A soldering robot blows its tip clean with an air jet over a sheet steel box. This bracket on the outside of the box carries the jet's post and the throttle valve.

Datum: x from the post's axis to the right, y forward from the box wall, z up from the post's foot; mm.

- Box wall: 1.52 thick. Two M3 x 6 screws come through it from inside, at x = -23 and -6, z = -3.
- Post: 8 in diameter, standing at y = 9, with an M4 thread in its foot for a screw from below.
- Throttle: at x = -14, y = 9, body below, with an M8 stem 10 long that points up and takes the hose.
- Jet: 54 above the post's foot, about 2 N of thrust at 6 bar; also hose pull and the operator's hand.
- Solder splashes and flux.
- 300 a year.

Post and throttle stand upright while the wall's screws come in horizontally, so the piece needs threads in its edge. That rules out thin sheet and makes a small solid bar the simplest answer: 39 x 16 x 6 mm, milled from 6061-T6 and anodised.

The 6 mm thickness leaves 1.5 mm above and below the M3 threads. It also gives the throttle's M8 thread a full 6 mm, with 4 mm of the stem left above for the hose. The post stands on the top face, drawn down by its screw through a 4.5 mm hole.

The long rear edge lies flat against the box wall and takes the tilting moment of the jet, 2 N x 54 mm = 108 N mm, which is slight; a hand on the post loads it more. The two edge threads keep over 2 mm of metal between themselves and the vertical holes.

All vertical holes and the outline are made in one clamping. The edge is then tapped in a jig.

CAD program (OpenSCAD, mm):

```openscad
// Nozzle bar. The brief's datum lies here at x = -126, y = -89, z = 44;
// y runs the other way, toward the box.

$fn = 96;

PITCH = 0.5;      // M3
CLEARANCE = 4.5;  // M4
BOX_Y = -89;
NOZZLE_BAR_X = [-160, -121];
NOZZLE_BAR_D = 16;
NOZZLE_BAR_Z = [38, 44];
NOZZLE_POST_X = -126;
NOZZLE_Y = -98;
THROTTLE_X = -140;
NOZZLE_BAR_SCREWS = [-149, -132];

t = NOZZLE_BAR_Z[1] - NOZZLE_BAR_Z[0];
eps = 0.01;

// A rectangle of the sketch between two values each way.
module patch(us, vs, radius) {
    translate([us[0] + radius, vs[0] + radius])
        offset(r = radius)
            square([us[1] - us[0] - 2 * radius, vs[1] - vs[0] - 2 * radius]);
}

// A hole down from the origin.
module drill(d, depth) {
    translate([0, 0, -depth])
        cylinder(d = d, h = depth + eps);
}

// Blind threads, drilled three pitches deeper.
module tap(thread, pitch, depth) {
    drill(thread, depth);
    drill(thread - pitch, depth + 3 * pitch);
}

difference() {
    translate([0, 0, NOZZLE_BAR_Z[0]])
        linear_extrude(t)
            patch(NOZZLE_BAR_X, [BOX_Y - NOZZLE_BAR_D, BOX_Y], 1);

    translate([THROTTLE_X, NOZZLE_Y, NOZZLE_BAR_Z[0] - eps])
        cylinder(d = 8, h = t + 2 * eps);

    translate([NOZZLE_POST_X, NOZZLE_Y, NOZZLE_BAR_Z[0] - eps])
        cylinder(d = CLEARANCE, h = t + 2 * eps);

    for (x = NOZZLE_BAR_SCREWS)
        translate([x, BOX_Y, (NOZZLE_BAR_Z[0] + NOZZLE_BAR_Z[1]) / 2])
            rotate([-90, 0, 0])
                tap(3, PITCH, 6);
}
```
